This part joins a robot's load plate to the lift beneath it and carries the lift's finger guards. 100 a year. Positions are from the plate's centre, x right and y rearward.

- Above: an aluminium plate with countersunk holes for M5 at (±122, ±125), and for M6 at (158, 133), (-158, -133), (160, -146) and (-160, 146).
- Two round 8 mm dowels stand 5 mm out of its underside at (169, 139) and (-169, -139).
- Below: two hard steel rails, x 135 to 147 on each side, with M5 threads in their tops at y -72, 0 and 62.
- Two steel sheet boxes, open below, hang round the rails: x 105 to 152 on each side, y -122 to 159. They must close tight at the top.
- Lowered, there are 6 mm between plate and deck.
- Load: 300 kg, up to 50 mm off centre sideways, braked at 1 m/s².
- The plate must come off alone. Keep it light.

The rails lie directly under the plate, so the load passes through this part as compression. It mainly keeps everything square. With 6 mm of room I choose 5 mm S355, laser-cut: the guards can be welded to it, and it holds threads.

The outline is 310 × 322 mm, just past the guards at the sides and the rear. In front it runs 39 mm past them, to take the plate's screws there. Ears at the corners widen it to 356 mm to reach the M6 screws and dowels. A 192 × 220 mm window between the guards takes out 1.7 kg and leaves 2.4.

The rails are screwed on from above with countersunk M5, so nothing stands up under the plate. The plate's own screws go into threads tapped in the frame, and it comes off without loosening the rails.

Two round dowels in two round holes would fight over any error in their distance. So one hole is reamed to 8.03 mm, and the other is a slot 8.3 wide and 10 long, pointing along the line between them.

The part in CadQuery (millimetres):

```python
"""Lift frame."""

import math
import cadquery as cq

SIDES = (1, -1)  # right, left
CLEAR = {3: 3.4, 4: 4.5, 5: 5.5, 6: 6.6, 8: 9}  # clearance holes, ISO 273
SINK = 2.24  # countersink over thread diameter, ISO 10642
LEAD_IN = 0.5
DOWEL_D = 8
DOWEL_SLIP = DOWEL_D + 0.03
PLATE_M5 = [(a * 122, b * 125) for a in SIDES for b in SIDES]
PLATE_M6 = [(s * x, s * y) for s in SIDES for x, y in ((158, 133), (160, -146))]
PLATE_DOWELS = [(s * 169, s * 139) for s in SIDES]
RAIL_X = 135
RAIL_T = 12
RAIL_MID = RAIL_X + RAIL_T / 2
UPPER_SCREWS = (-72, 0, 62)
FRAME_T, FRAME_W, FRAME_L, FRAME_WINDOW = 5, 310, 322, (192, 220)
FRAME_EAR_X, FRAME_EAR_L = 178, 38
FRAME_SLOT = (10, DOWEL_D + 0.3)  # for the plate's second dowel, along the line to the first: it takes up the error in their distance


def both_ends(places):
    """The places, and the same after half a turn about the centre."""
    return [(e * x, e * y) for e in SIDES for x, y in places]


def fore_and_aft(half):
    """The corners at the rear, then their mirror images at the front."""
    return [*half, *[(x, -y) for x, y in reversed(half)]]


side = fore_and_aft([(FRAME_EAR_X, FRAME_L / 2), (FRAME_EAR_X, FRAME_L / 2 - FRAME_EAR_L), (FRAME_W / 2, FRAME_L / 2 - FRAME_EAR_L)])
window = cq.Workplane("XY").rect(*FRAME_WINDOW).extrude(FRAME_T).edges("|Z").fillet(12)
frame = (
    cq.Workplane("XY")
    .polyline(both_ends(side[::-1]))
    .close()
    .extrude(FRAME_T)
    .edges("|Z")
    .fillet(6)
    .cut(window)
)

for d, places in ((5, PLATE_M5), (6, PLATE_M6), (DOWEL_SLIP, PLATE_DOWELS[:1])):
    frame = frame.faces(">Z").workplane(origin=(0, 0, 0)).pushPoints(places).hole(d)
frame = frame.edges("%CIRCLE").filter(lambda e: abs(2 * e.radius() - DOWEL_SLIP) < 0.01).chamfer(LEAD_IN)

x, y = PLATE_DOWELS[1]
slot = (
    cq.Workplane("XY")
    .center(x, y)
    .slot2D(*FRAME_SLOT, angle=math.degrees(math.atan2(y, x)))
    .extrude(FRAME_T)
)
frame = frame.cut(slot)

frame = (
    frame.faces(">Z")
    .workplane(origin=(0, 0, 0))
    .pushPoints([(s * RAIL_MID, y) for s in SIDES for y in UPPER_SCREWS])
    .cskHole(CLEAR[5], SINK * 5, 90)
)

result = frame
```
